- Three motor and signal cables, 12 to 16 mm thick, rise out of a sleeve in a robot's turning deck and bend over to a junction box. They need a fixed point to be tied to, about 200 mm above the deck.
- Datum: the sleeve's axis and the deck's top face.
- The deck has two M6 threads, 13 mm deep, at (128, −20) and (128, 10).
- The cables pass at x = 130 to 150, y = 26 to 66.
- Keep within x = 100 to 172 and y = −45 to 35; beyond x = 172 a driver must reach the deck's main screws.
- Load: a fitter's pull of 200 N at the tie point, in any direction. The deck starts and stops hard all day.
- Oil mist; 120 pieces a year.

An upright on a foot does this job, so the stay is one angle, laser cut and bent from S235 and then painted. It needs no weld.

The upright is 220 mm tall and 52 mm wide. Two 8 mm holes, 28 mm apart and 202 mm above the deck, take the cable ties.

A 200 N pull there acts 194 mm above the foot: 38,800 N mm on a section of 52 × 8 mm, or 70 MPa. Plate of 4 mm would see 280 MPa and yield.

The foot is 52 mm long and points towards the sleeve. That puts the upright's outer face at x = 160, clear of the driver's way. Its two 6.6 mm holes are 30 mm apart. The inside bend radius is 12 mm, so the bend ends 20 mm from the upright's outer face, and the holes' edges lie 8.7 mm beyond it. That is about one plate thickness, where two are usual, and holes cut in the flat could be drawn oval there: drill these two after bending.

The model, in CadQuery:

```python
"""Cable stay. It stands on the deck at z = 0, with its origin at the brief's (160, -5); x here is the brief's y, and y runs along the foot towards the sleeve."""

import cadquery as cq

CLEAR = {3: 3.4, 4: 4.5, 5: 5.5, 6: 6.6, 8: 9, 10: 11, 12: 13.5, 16: 17.5, 20: 22}

STAY_SPOTS = [(128, -20), (128, 10)]


def angle_section(a, b, t, r):
    """An L with its outside corner at the origin and legs a and b along the two axes."""
    return (
        cq.Workplane("YZ")
        .moveTo(r + t, 0)
        .lineTo(a, 0)
        .lineTo(a, t)
        .lineTo(r + t, t)
        .tangentArcPoint((t, r + t), relative=False)
        .lineTo(t, b)
        .lineTo(0, b)
        .lineTo(0, r + t)
        .tangentArcPoint((r + t, 0), relative=False)
        .close()
    )


STOUT = 8
STOUT_RADIUS = 12
STAY_HALF, STAY_FOOT, STAY_TALL = 26, 52, 220

foot_holes = (
    cq.Workplane("XY")
    .pushPoints([(y + 5, 32) for _, y in STAY_SPOTS])
    .circle(CLEAR[6] / 2)
    .extrude(STOUT)
)
tie_holes = (
    cq.Workplane("XZ")
    .pushPoints([(u, STAY_TALL - 18) for u in (-14, 14)])
    .circle(8 / 2)
    .extrude(-STOUT)
)

result = (
    angle_section(STAY_FOOT, STAY_TALL, STOUT, STOUT_RADIUS)
    .extrude(STAY_HALF, both=True)
    .cut(foot_holes)
    .cut(tie_holes)
)
```
